Design the propeller that turns anticlockwise, seen from above, on a 17 g craft with four rotors. It must lift 4.25 g in a hover and about 6.9 g at full throttle.

Heights are from the motor's front face:
- The shaft is 0.8 mm across and 4 mm high. The motor's nose round it is 0.5 mm high.
- A fixed collar ends at 1.7 mm and leaves a 4.1 mm hole round the shaft.
- Guard spokes pass below, their tops at 1.6 mm at radius 12.5 and 2.1 mm at 15.5.
- The next rotor, of the same size, is 33 mm away.

The motor is rated 0.3 mN m, with 1 mN m at stall; expect 36,000 rpm at full throttle. Users change propellers by hand. We need 400,000 a year. The thinnest wall that our presses fill is 0.5 mm, and only with an easy-flowing plastic. From such a wall an edge may thin to 0.22 mm, the least that the mould fills in nylon.

Lift for little power wants the largest disc: 31 mm leaves 2 mm between neighbouring tips. It also wants thin blades, so the piece is PA6, which flows easily, injection moulded, with blades 0.5 mm thick over most of their length. The trailing edge thins to 0.22 mm.

The chord is widest, 4.5 mm, at radius 9.5, and the pitch falls from 30 degrees near the hub to 21 at the tip. All sections are bent to a 9 mm radius. The blades' centre plane is 3.6 mm above the motor, which leaves about 0.9 mm over the guard's spokes.

At 36,000 rpm each blade, about 0.028 g centred near 8 mm, pulls with 3 N. On some 1.4 mm² at the root that is about 2 MPa.

The hub is 3 mm across. Its bore, 0.75 ±0.03 mm, grips the shaft by 0.02 to 0.08 mm, and three flutes take the nylon that the shaft pushes aside. The bore is 3.1 mm deep and stops on the shaft's end, so the hub stays 0.4 mm above the motor's nose.

The part in FreeCAD (millimetres):

```python
"""Propeller CCW. The hub's foot is on z = 0, 0.9 mm above the motor's front face; MOTOR_Z and HUB_Z are heights on the craft."""

import math
import FreeCAD as App
import Part
from FreeCAD import Vector

LEAD_IN = 0.3
MOTOR_Z = 19.8  # front face
SHAFT_OUT = 4
PROP_D = 31
HUB_D, HUB_FOOT_D, HUB_H, HUB_DOME = 3, 2.9, 5.2, 1.7
HUB_Z = 20.7
BLADE_Z = 2.7  # above the hub's foot
HUB_BORE = 0.75
FLUTE_D, FLUTE_AT = 0.3, 0.3  # three flutes take what the shaft pushes aside
HUB_BORE_DEPTH = MOTOR_Z + SHAFT_OUT - HUB_Z  # the shaft's end is the stop
DIMPLE_D, DIMPLE_H = 1, 0.2  # on top of the hub, round the gate
CAMBER_R = 9  # every section is bent to this radius: 6% of camber at the widest
BLADE_T, TRAILING_EDGE = 0.5, 0.22  # 11% of the widest chord; the least that the mould fills, in nylon
BLADE_NOSE, BLADE_TAIL = 0.15, 0.3  # shares of the chord over which the edges thin out
BLADE = [(1, 2.2, 0.7, 32), (3, 3.3, 0.6, 30), (6, 4.2, BLADE_T, 27), (9.5, 4.5, BLADE_T, 24), (12.5, 4, BLADE_T, 22),
         (14.2, 3, BLADE_T, 21), (15.1, 1.8, 0.45, 21), (PROP_D / 2, 0.6, 0.3, 21)]  # radius, chord, thickness, pitch angle


def blade_plane(radius, pitch):
    """Across the blade on +x, with y along the chord toward the leading edge, which is on +y and the higher."""
    return App.Placement(Vector(radius, 0, BLADE_Z), App.Rotation(Vector(1, 0, 0), pitch))


def camber_line(fore):
    """The height of a section's mean line, so far ahead of its middle."""
    return -fore ** 2 / (2 * CAMBER_R)


def aerofoil(radius, chord, thickness, pitch):
    """A cambered plate with a round nose and a thin trailing edge."""
    plane = blade_plane(radius, pitch)

    def skin(share, side):
        fore = (0.5 - share) * chord
        nose, tail = max(1 - share / BLADE_NOSE, 0), max(1 - (1 - share) / BLADE_TAIL, 0)
        half = (thickness * math.sqrt(1 - nose ** 2) - (thickness - TRAILING_EDGE) * tail ** 2) / 2
        return plane.multVec(Vector(0, fore, camber_line(fore) + side * half))

    shares = (0.015, 0.06, 0.15, 0.3, 0.5, 0.7, 0.85, 1)
    points = [skin(share, 1) for share in shares[::-1]] + [skin(0, 0)] + [skin(share, -1) for share in shares]
    rim = Part.BSplineCurve()
    rim.interpolate(points)
    return Part.Wire([rim.toShape(), Part.LineSegment(points[-1], points[0]).toShape()])


def propeller(hand):
    """hand 1 lifts when it turns anticlockwise from above."""
    origin, axis = Vector(0, 0, 0), Vector(0, 0, 1)
    blade = Part.makeLoft([aerofoil(*station) for station in BLADE], True, False, False, 8)

    top, shoulder = Vector(0, 0, HUB_H), Vector(0, HUB_D / 2, HUB_H - HUB_DOME)
    ellipse = Part.Ellipse(top, shoulder, Vector(0, 0, HUB_H - HUB_DOME))
    dome = Part.ArcOfEllipse(ellipse, 0, math.pi / 2)
    corners = [top, Vector(0, 0, 2 * LEAD_IN), Vector(0, HUB_BORE / 2 + 0.2, 0), Vector(0, HUB_FOOT_D / 2, 0),
               Vector(0, HUB_D / 2, BLADE_Z - 1), shoulder]
    sides = [Part.LineSegment(a, b).toShape() for a, b in zip(corners, corners[1:])]
    prop = Part.Face(Part.Wire([dome.toShape()] + sides)).revolve(origin, axis, 360)

    bore = Part.makeCylinder(HUB_BORE / 2, HUB_BORE_DEPTH)
    flute = Part.makeCylinder(FLUTE_D / 2, HUB_BORE_DEPTH, Vector(-FLUTE_AT, 0, 0))
    bore = bore.multiFuse([flute.rotated(origin, axis, angle) for angle in (60, 180, 300)]).removeSplitter()
    dimple = Part.makeCone(DIMPLE_D / 2 - DIMPLE_H, DIMPLE_D / 2 + DIMPLE_H, 2 * DIMPLE_H, Vector(0, 0, HUB_H - DIMPLE_H))
    prop = prop.cut(bore).cut(dimple)

    prop = prop.multiFuse([blade, blade.rotated(origin, axis, 180)]).removeSplitter()
    if hand < 0:
        prop = prop.mirror(origin, Vector(0, 1, 0))
    return prop


result = propeller(1)
Part.show(result)
```
